Design the tube that carries a robot's cables up through its greased waist reducer and keeps the two apart. Heights are from the reducer's fixed lower face, upward.

The reducer has a 50 mm bore at that face, an O-ring in the face between about 53 and 59 mm diameter, and four M4 threads on a 66 mm circle. The opening below the face is 84 mm across. Higher up, a hollow shaft with a 56 mm bore spins round the tube. A 50 × 72 × 8 lip seal in the turning upper casting runs on the tube with its lip at about 127 mm, at up to 250 degrees a second. The turning roof begins at 137.5 mm.

Inside, a 22 mm harness twists 170 degrees each way and must not chafe. Quantity: 300 a year.

Three things fix the outside: the 50 mm bore, the seal and the spinning shaft. I make the tube 49.97 mm across over its whole length, which leaves 3 mm to the shaft. It ends at 136 mm, 1.5 mm under the roof and well past the seal's lip. The last 3 mm taper in by 1.2 mm, so that the lip rides up without being cut.

The seal's speed is only 0.025 × 4.36 = 0.11 m/s, so I leave the C45 unhardened. Its finish still matters: a turned spiral under the lip would work grease past it as the robot swings. From 120 to 133 mm the tube is therefore left slightly large in turning, then plunge-ground to 49.97 mm and Ra 0.2 to 0.8 µm. The sleeve is turned from hollow bar. A 43 mm bore gives the 22 mm harness room to twist and leaves a 3.5 mm wall. Its mouths are chamfered, 2 mm below and 1 mm above, where the cables could rub.

A flange 76 mm across and 5 mm thick covers the O-ring and passes the 84 mm opening. Four 4.5 mm holes take its screws.

The part in OpenSCAD (millimetres):

```openscad
// Cable sleeve.

$fn = 192;

eps = 0.1;

FIT = 0.03;  // comes off a spigot
CLEAR_4 = 4.5;
SLEEVE_D = 50;
SLEEVE_BORE = 43;
SLEEVE_LENGTH = 136;
SLEEVE_FLANGE_D = 76;
SLEEVE_FLANGE = 5;
SLEEVE_HOLES_CIRCLE = 66;
SLEEVE_HOLES = 4;


// The half section of the sleeve, to be revolved about z.
module sleeve_profile() {
    r = SLEEVE_D / 2 - FIT / 2;
    bore = SLEEVE_BORE / 2;
    flange = SLEEVE_FLANGE_D / 2;
    polygon([
        [bore, -SLEEVE_FLANGE + 2],
        [bore + 2, -SLEEVE_FLANGE],
        [flange - 0.5, -SLEEVE_FLANGE],
        [flange, -SLEEVE_FLANGE + 0.5],
        [flange, -0.5],
        [flange - 0.5, 0],
        [r, 0],
        [r, SLEEVE_LENGTH - 3],
        [r - 1.2, SLEEVE_LENGTH],
        [bore + 1, SLEEVE_LENGTH],
        [bore, SLEEVE_LENGTH - 1]
    ]);
}


module sleeve_holes() {
    for (k = [0 : SLEEVE_HOLES - 1])
        rotate([0, 0, 45 + 360 * k / SLEEVE_HOLES])
            translate([SLEEVE_HOLES_CIRCLE / 2, 0, -SLEEVE_FLANGE - eps])
                cylinder(d = CLEAR_4, h = SLEEVE_FLANGE + 2 * eps);
}


module sleeve() {
    difference() {
        rotate_extrude() sleeve_profile();
        sleeve_holes();
    }
}

sleeve();
```
